This part is the moving floor of a microplate sealer's drawer. Datum: top face, plate's centre; x right, y rearward, z up, in mm.

- Two rails beneath, x ±50: M3 screws at y −38, 37, 87, 162.
- Rack beneath, x 6.5: M3 screws at y −15, 35, 105, 145.
- Lift-off nest on top, 133 × 91: 6.6 mm pockets, 2 deep, over the six screws it covers.
- Two guide posts: M3 from below at x ±70, y 15.2 and 29.8. Their thumbscrews reach x ±77.5, from z 3.5 up.
- Safety door: ears' outer faces at x ±69.5, M4 at y 72, z 17.
- Drawer front: seat at y −58, 2.9 mm screws at x ±45, z 20; centred.
- M4 earth stud at (−30, 125); cable ties at (±30, 162).
- Case walls: x ±79.
- Pressing force: 500 N, 880 N in a fault.
- Wiped with ethanol; 1,000 yearly.

Nearly everything in the drawer is screwed to one flat floor, with a few upright faces at its edges. That suits 1.52 mm DC01 sheet, laser cut, folded and powder coated against ethanol.

The sheet alone would give an M3 screw only three turns of thread. The rail and rack positions are therefore 4.2 mm holes for clinch nuts. Six of these nuts stand up into the nest's pockets, so they also keep the nest in place while it still lifts off.

The long sides fold down 10 mm to stiffen the floor. Folded up, they would run into the thumbscrews. Their outer faces at x ±77.5 leave 1.5 mm to the case walls.

Behind y 62 the floor narrows, so that two lugs can fold up with their inner faces on the safety door's ears. The front folds up to z 26.5 and takes the drawer front. One of its two holes is 3.1 mm, close on the 2.9 mm screw, and centres the front. The other is 3.4 mm and takes up spacing errors.

The part in CadQuery (millimetres):

```python
"""Tray."""

import cadquery as cq
import math

T_PANEL = 1.52
TRAY_Z = 107
TRAY_X, TRAY_FRONT, TRAY_WAIST, TRAY_REAR, TRAY_EDGE, TRAY_SLOT_YS = 77.5, -58, 62, 169, 10, (-25.5, 41)
LUG_X = 71
LUG_AT = (72, 17)
UPRIGHT_X = 70
UPRIGHT_Y = 22.5
UPRIGHT_LEG = 7.3
FRONT_Z = 129
FRONT_SCREWS, FRONT_HOLES = [(s * 45, z) for z in (-2, 22) for s in (1, -1)], (3.1, 3.4)  # the close hole centres the front
CABLE_X = 30
RAIL_X = 50
RAIL_HOLES = range(-38, 163, 25)
RAIL_SCREW_YS = [RAIL_HOLES[k] for k in (0, 3, 5, 8)]
RACK_SCREW_X = 6.5
RACK_SCREW_YS = (-15, 35, 105, 145)
TRAY_SCREWS = [*((s * RAIL_X, y) for s in (1, -1) for y in RAIL_SCREW_YS), *((RACK_SCREW_X, y) for y in RACK_SCREW_YS)]
TRAY_STUD = (-CABLE_X, 125)
TRAY_TIE_Y = TRAY_REAR - 7
CLEAR = {3: 3.4, 4: 4.5, 5: 5.5}
CLINCH_HOLE = {3: 4.2, 4: 5.4}
FORE = (0, -1, 0)
UP = (0, 0, 1)
DOWN = (0, 0, -1)
SIDES = (1, -1)


def flange(corner, out, up, length, height, t):
    """A square bend and its leg; corner is the middle of the outer edge, as if it were sharp."""
    c, k = 2 * t, math.sqrt(0.5)
    normal = cq.Vector(out).cross(cq.Vector(up))
    return (
        cq.Workplane(cq.Plane(origin=corner, xDir=out, normal=normal))
        .moveTo(-t, c)
        .lineTo(-t, height)
        .lineTo(0, height)
        .lineTo(0, c)
        .threePointArc((-c + 2 * t * k, c - 2 * t * k), (-c, 0))
        .lineTo(-c, t)
        .threePointArc((-c + t * k, c - t * k), (-t, c))
        .close()
        .extrude(length / 2, both=True)
    )


t = T_PANEL
wide, narrow, front = TRAY_X - 2 * t, LUG_X - 2 * t, TRAY_FRONT + 2 * t

tray = (
    cq.Workplane("XY")
    .polyline([
        (-wide, front), (wide, front), (wide, TRAY_WAIST), (narrow, TRAY_WAIST),
        (narrow, TRAY_REAR), (-narrow, TRAY_REAR), (-narrow, TRAY_WAIST), (-wide, TRAY_WAIST),
    ])
    .close()
    .extrude(-t)
)

tray = tray.union(flange((0, TRAY_FRONT, -t), FORE, UP, 140, 28, t))
for (x, z), d in zip(FRONT_SCREWS, FRONT_HOLES):
    tray = tray.cut(
        cq.Workplane("XZ", origin=(x, TRAY_FRONT, z + FRONT_Z - TRAY_Z)).circle(d / 2).extrude(-t)
    )

for s in SIDES:
    edge = flange(
        (s * TRAY_X, (front + TRAY_WAIST) / 2, 0), (s, 0, 0), DOWN, TRAY_WAIST - front, TRAY_EDGE, t
    )
    lug = flange((s * LUG_X, LUG_AT[0], -t), (s, 0, 0), UP, 13, LUG_AT[1] + 8, t)
    tray = tray.union(edge).union(lug)
tray = tray.cut(
    cq.Workplane("YZ").pushPoints([LUG_AT]).circle(CLINCH_HOLE[4] / 2).extrude(TRAY_X, both=True)
)

tray = (
    tray.copyWorkplane(cq.Workplane("XY"))
    .pushPoints([(s * UPRIGHT_X, UPRIGHT_Y + j * UPRIGHT_LEG) for s in SIDES for j in SIDES])
    .hole(CLEAR[3], t)
)
tray = tray.copyWorkplane(cq.Workplane("XY")).pushPoints(TRAY_SCREWS).hole(CLINCH_HOLE[3], t)
tray = tray.copyWorkplane(cq.Workplane("XY")).pushPoints([TRAY_STUD]).hole(4, t)

# Pairs of slots for cable ties
tray = tray.cut(
    cq.Workplane("XY")
    .pushPoints([(s * CABLE_X + j * 3, TRAY_TIE_Y) for s in SIDES for j in SIDES])
    .rect(2, 5)
    .extrude(-t)
)

tray = tray.cut(
    cq.Workplane("YZ")
    .pushPoints([(y, -6) for y in TRAY_SLOT_YS])
    .slot2D(16, 2)
    .extrude(TRAY_X, both=True)
)

result = tray
```
